The drone's pilot camera needs a mount at the front of the body. All sizes are from the body's flat underside and its centre.

- Body: two M3 threaded inserts open downward, 143 mm forward and 14 mm either side of the middle. The front face stands 165 mm forward.
- Keep open: drain holes of 3 mm, 150 mm forward and 30 mm either side; a cable gland 14 mm across, 118 mm forward on the middle line.
- Camera: 65 g, 100 wide, 30 high and 24 mm deep, looking straight ahead. Its flat back has two M3 threads, 14 mm either side of the middle at half height, which must lie 17 mm above the underside.

Take 10 g for a hard landing. The place gets spray and rinsing water. Yearly need: 3,000.

Two flat faces at a right angle need joining, so a sheet bent once is enough. Laser cutting needs no tool of its own at 3,000 a year. I use 3 mm aluminium 5052, which bends well at a 3 mm inside radius, and anodise it against the spray.

The flange lies under the body and the web rises in front. The web's outer face stands 29 mm ahead of the flange holes, so the camera's back is 172 mm forward. That leaves 4 mm between web and body for the heads of the camera's screws. The web's holes are 20 mm above the flange's lower face: 17 mm plus the sheet.

At 44 mm wide the bracket stays clear of the drains, and the 38 mm flange ends 9 mm short of the gland.

In a 10 g landing the camera's 6.4 N acts 41 mm from the flange screws. Across the drilled section that is about 5 MPa, so the thickness serves stiffness, not strength.

CAD program (build123d, mm):

```python
"""Camera bracket.

The origin lies 3 mm below the body's underside and 172 mm forward of its centre; y points forward, z up.
CAMERA_Z alone counts from a plane BASE_H above the underside.
"""

import math
from collections import namedtuple
from build123d import *

CLEAR = {3: 3.4, 4: 4.5, 5: 5.5, 6: 6.6}  # ISO 273 clearance holes
BASE_H = 32
BRACKET_T, BRACKET_R = 3, 3
CAMERA_Y, CAMERA_Z, CAMERA_SCREW_X = 172, -15, 14
CAMERA_BRACKET, CAMERA_BRACKET_Y = (44, 38, 30), 143
CUT = Mode.SUBTRACT


def tan(angle):
    return math.tan(math.radians(angle))


def outline(points, radius=0):
    """A sketch through the points, its corners rounded."""
    anticlockwise = sum(p[0] * q[1] - p[1] * q[0] for p, q in zip(points, points[1:] + points[:1])) > 0
    with BuildSketch(mode=Mode.PRIVATE) as sketch:
        Polygon(*points[::1 if anticlockwise else -1], align=None)
        if radius:
            fillet(sketch.vertices(), radius)
    return sketch.face()


def pad(points, z0, z1, draft=0, radius=0, on=Plane.XY):
    """An outline extruded from z0 to z1; it narrows that way by its draft."""
    solid = extrude(outline(points, radius), abs(z1 - z0), taper=draft, mode=Mode.PRIVATE).solid()
    return (solid if z1 > z0 else solid.mirror(Plane.XY)).moved(on.offset(z0).location)


def spun(profile, on=Plane.XY):
    """A profile of (radius, height) revolved about the plane's normal."""
    return revolve(outline(profile).moved(Plane.XZ.location), Axis.Z, mode=Mode.PRIVATE).solid().moved(on.location)


def boss(d, z0, z1, draft=0, at=(0, 0), on=Plane.XY):
    """A round boss or core pin, d across at z0, that narrows toward z1 by its draft."""
    return spun([(0, z0), (d / 2, z0), (d / 2 - abs(z1 - z0) * tan(draft), z1), (0, z1)]).moved(on.location * Pos(*at))


Drilled = namedtuple("Drilled", "at along d depth tapped sink", defaults=[False, 0])
UP = (0, 0, 1)


def drill(holes):
    """Cuts round holes, countersunk where a sink is given; the laser cuts this bracket's holes in the flat sheet, before the bend."""
    if holes:
        add([boss(hole.d, 0, hole.depth, on=Plane(hole.at, z_dir=hole.along)) for hole in holes], mode=CUT)
        for hole in holes:
            if hole.sink:
                add(boss(hole.sink, 0, (hole.sink - hole.d) / 2 + 0.1, 45, on=Plane(hole.at, z_dir=hole.along)), mode=CUT)


CAMERA_INSERTS = [(side * CAMERA_SCREW_X, CAMERA_BRACKET_Y) for side in (1, -1)]


def angle_bracket(width, flange, web, flange_holes, web_holes, d, arm=(), arm_holes=()):
    """A sheet bent once: the flange lies on z = 0 toward -y, the web rises with its outside at y = 0."""
    with BuildPart() as part:
        with BuildSketch(Plane.YZ) as section:
            Polygon((-flange, 0), (0, 0), (0, web), (-BRACKET_T, web), (-BRACKET_T, BRACKET_T), (-flange, BRACKET_T), align=None)
            fillet(section.vertices().sort_by_distance((0, 0))[0], BRACKET_R + BRACKET_T)
            fillet(section.vertices().sort_by_distance((-BRACKET_T, BRACKET_T))[0], BRACKET_R)
        extrude(amount=width / 2, both=True)
        if arm:
            add(pad(arm, 0, BRACKET_T, on=Plane.XZ))
            drill([Drilled((x, 0, z), (0, -1, 0), CLEAR[3], BRACKET_T) for x, z in arm_holes])
        drill([Drilled((x, y, 0), UP, d, BRACKET_T) for x, y in flange_holes] + [Drilled((x, 0, z), (0, -1, 0), d, BRACKET_T) for x, z in web_holes])
    return part.part


CAMERA_ANGLE = (*CAMERA_BRACKET, [(x, y - CAMERA_Y) for x, y in CAMERA_INSERTS], [(x, CAMERA_Z + BASE_H + BRACKET_T) for x, y in CAMERA_INSERTS], CLEAR[3])

result = angle_bracket(*CAMERA_ANGLE)
```
